A door closer's roller runs in an aluminium track over the door. When the door is wide open the roller meets a rubber buffer, and this part keeps the buffer in place.

Datum: underside of the track's web, above the middle of the part.
- Track: a channel open downward, 17 wide and 16 deep inside.
- Two M5 screws from below go through part and web into a steel bar above, at 10 either side of the middle.
- The buffer, 14 wide and 15 high, is glued to one end.
- Load: 800 N along the track, 10 below the web, when someone forces the open door.
- The closer's arm sweeps past 23 below the web, and must clear the screw heads.
- Indoors; 200 a year.

The track's inside nearly gives the section: square bar of 16 mm fills its depth and has 1 mm of play in its 17 mm width. The walls keep the block from turning, and its end face backs the whole buffer.

The load acts 10 mm below the web, so it tries to tip the block with 8 N m. At 40 mm long, with a screw 10 mm either side of the middle, the more heavily loaded screw sees only about 240 N of pull.

The holes are plain, 5.5 mm, right through. The threads are in the steel bar above, so the screws clamp block and track together. Button heads stand 2.75 mm below the block, 18.75 under the web, and the arm passes 4 mm beneath them.

Aluminium 6061-T6 bar is cheap to saw and drill, and suits the aluminium track. Tumbling takes off the burrs.

CAD program (build123d, mm):

```python
"""End block. Backs the buffer."""

from build123d import *

CLEAR = {3: 3.4, 4: 4.5, 5: 5.5, 6: 6.6, 8: 9}  # ISO 273, medium
END_BLOCK = (40, 16, 16)
END_BLOCK_SCREWS = (-10, 10)
X, Y, Z = Vector(1, 0, 0), Vector(0, 1, 0), Vector(0, 0, 1)
STANDING = (Align.CENTER, Align.CENTER, Align.MIN)
HANGING = (Align.CENTER, Align.CENTER, Align.MAX)


def facing(point, way=Z, across=None):
    """A place at point, with its z along way and its x along across."""
    return Plane(Vector(point), x_dir=across or (Y if abs(way.X) > 0.5 else X), z_dir=way).location


def holes(spots, d, depth, way=Z):
    with Locations(*[facing(spot, way) for spot in spots]):
        Cylinder(d / 2, depth, align=STANDING, mode=Mode.SUBTRACT)


with BuildPart() as part:
    Box(*END_BLOCK, align=HANGING)
    holes([(x, 0) for x in END_BLOCK_SCREWS], CLEAR[5], END_BLOCK[2], -Z)

result = part.part
```
